Output flange of a robot wrist, between the last reducer and whatever tool the owner bolts on.

- Datum: the reducer's output face; x toward the tool.
- Reducer side: output 56 mm across, six M5 threads on a 26 mm circle, a 4 mm pin at radius 23, midway between two of the threads.
- The fixed housing round it ends at x −2. Its screw heads, on a 79 mm circle, stand up to x +2 and reach in to radius 36.
- A gauge with two 3 mm pins finds the joint's zero. One pin enters the wrist's side at x −16, on the left as seen from the tool with the reducer's pin at the bottom; the other needs a hole in the flange's rim, in line with it.
- Tool side: ISO 9409-1-63-4-M6, so four M6 on 63 mm, a 40 H7 recess and a 6 mm pin hole.
- Peak 73 N m of twist and 107 N m of bending, with a 20 kg tool.
- Keep the tool as close to the wrist as possible.
- Tools are changed often. 200 a year.

Everything here is round and the threads see frequent tool changes, so it is turned from C45.

The length is a simple stack: 4 mm of steel under the M5 heads, 5 mm for the heads, 6 mm for the recess. That makes 15 mm from reducer to tool. The heads end flush with the recess floor, so a tool's spigot clears them.

The rim is 80 mm across and starts at x 4, which leaves 2 mm over the housing's screw heads. Behind it the flange drops to 62 mm and passes inside those heads. The rim is 11 mm thick, so each M6 has 1.8 diameters of full thread.

A shallow 56 mm step centres the flange on the output. Six M5 at about 10 kN each hold 6 × 10,000 × 0.15 × 0.013 = 117 N m by friction, against 73. The 4 mm pin only sets the angle.

The model, in FreeCAD:

```python
"""Tool flange. The reducer's output face, the brief's x 0, is at x = 80 here."""

import math
import FreeCAD as App
import Part
from FreeCAD import Vector

CENTRE = (0, 0)
PITCH = {5: 0.8, 6: 1}
CLEARANCE = {5: 5.5}
COUNTERBORE = {5: 10}
DRILL_POINT = 0.5 / math.tan(math.radians(70))
MARK_D = 3


def at(axis, level, spot=CENTRE):
    """The point at that level along an axis. A spot is (y, z) across X, (x, z) across Y and (x, y) across Z."""
    u, v = spot
    return Vector(*{"X": (level, u, v), "Y": (u, level, v), "Z": (u, v, level)}[axis])


def polar(radius, angle, centre=CENTRE):
    return (centre[0] + radius * math.cos(math.radians(angle)), centre[1] + radius * math.sin(math.radians(angle)))


def circle_of(count, d, start=0, centre=CENTRE):
    return [polar(d / 2, start + 360 * k / count, centre) for k in range(count)]


def bore(axis, mouth, floor, d, spots, how="mill"):
    """Round cuts along an axis from their mouth to their floor. how: mill, fit, drill or tap."""
    way = at(axis, floor - mouth)
    tools = []
    for spot in spots:
        tool = Part.makeCylinder(d / 2, abs(floor - mouth), at(axis, mouth, spot), way)
        if how == "drill":
            tool = tool.fuse(Part.makeCone(d / 2, 0, d * DRILL_POINT, at(axis, floor, spot), way))
        tools.append(tool)
    return tools


def thread(axis, mouth, depth, d, spots):
    """A tapped hole, with its drilled run-out."""
    pitch, way = PITCH[d], math.copysign(1, depth)
    return bore(axis, mouth, mouth + depth + way * 2 * pitch, d - pitch, spots, "drill") + bore(axis, mouth, mouth + depth, d, spots, "tap")


def zero_mark(axis, mouth, floor, spot):
    """One of two holes that stand in line across a joint at its zero: a gauge with two pins finds the motor's turn again"""
    return bore(axis, mouth, floor, MARK_D, [spot], "drill")


WRIST = 95
SMALL_OUTPUT = 56
J6_FACE = 80
SCREW_SIZE, SCREW_HEAD, SCREW_SPOTS = 5, WRIST - 11, circle_of(6, 26)  # their heads lie flush with the floor of the recess
DOWEL_D, DOWEL_LENGTH, DOWEL_SPOTS = 4, 10, [polar(23, 270)]
TOOL_BOLTS, TOOL_PILOT, TOOL_PIN = circle_of(4, 63, 45), 40, (0, 31.5)

# The profile of the turned piece, as (radius, level), with its outer corners chamfered
start, edge = J6_FACE - 1.5, 0.5
profile = [
    (31 - edge, start),
    (31, start + edge),
    (31, 84),
    (40 - edge, 84),
    (40, 84 + edge),
    (40, WRIST - edge),
    (40 - edge, WRIST),
    (TOOL_PILOT / 2 + edge, WRIST),
    (TOOL_PILOT / 2, WRIST - edge),
    (TOOL_PILOT / 2, WRIST - 6),
    (0, WRIST - 6),
    (0, J6_FACE),
    (SMALL_OUTPUT / 2, J6_FACE),
    (SMALL_OUTPUT / 2, start + edge),
    (SMALL_OUTPUT / 2 + edge, start),
]
wire = Part.makePolygon([at("X", level, (r, 0)) for r, level in profile + profile[:1]])
piece = Part.Face(wire).revolve(Vector(0, 0, 0), Vector(1, 0, 0), 360)

TOOL_FLANGE_CUTS = [
    *bore("X", SCREW_HEAD + 5, SCREW_HEAD, COUNTERBORE[SCREW_SIZE], SCREW_SPOTS),
    *bore("X", SCREW_HEAD, J6_FACE - 0.5, CLEARANCE[SCREW_SIZE], SCREW_SPOTS, "drill"),
    *thread("X", WRIST, -13, 6, TOOL_BOLTS),
    *bore("X", WRIST, 81, 5.8, [TOOL_PIN], "drill"),
    *bore("X", WRIST, 82, 6, [TOOL_PIN], "fit"),
]

# The dowel's H7 hole in the piece on that side of the joint
dowel_floor = J6_FACE + DOWEL_LENGTH / 2 + 1
TOOL_FLANGE_DRILLED = [
    *bore("X", J6_FACE, dowel_floor + 0.5, DOWEL_D - 0.2, DOWEL_SPOTS, "drill"),
    *bore("X", J6_FACE, dowel_floor, DOWEL_D, DOWEL_SPOTS, "fit"),
    *zero_mark("Y", -40, -37, (WRIST - 5.5, 0)),
]

for tool in TOOL_FLANGE_CUTS + TOOL_FLANGE_DRILLED:
    piece = piece.cut(tool)

result = piece.removeSplitter()
Part.show(result)
```
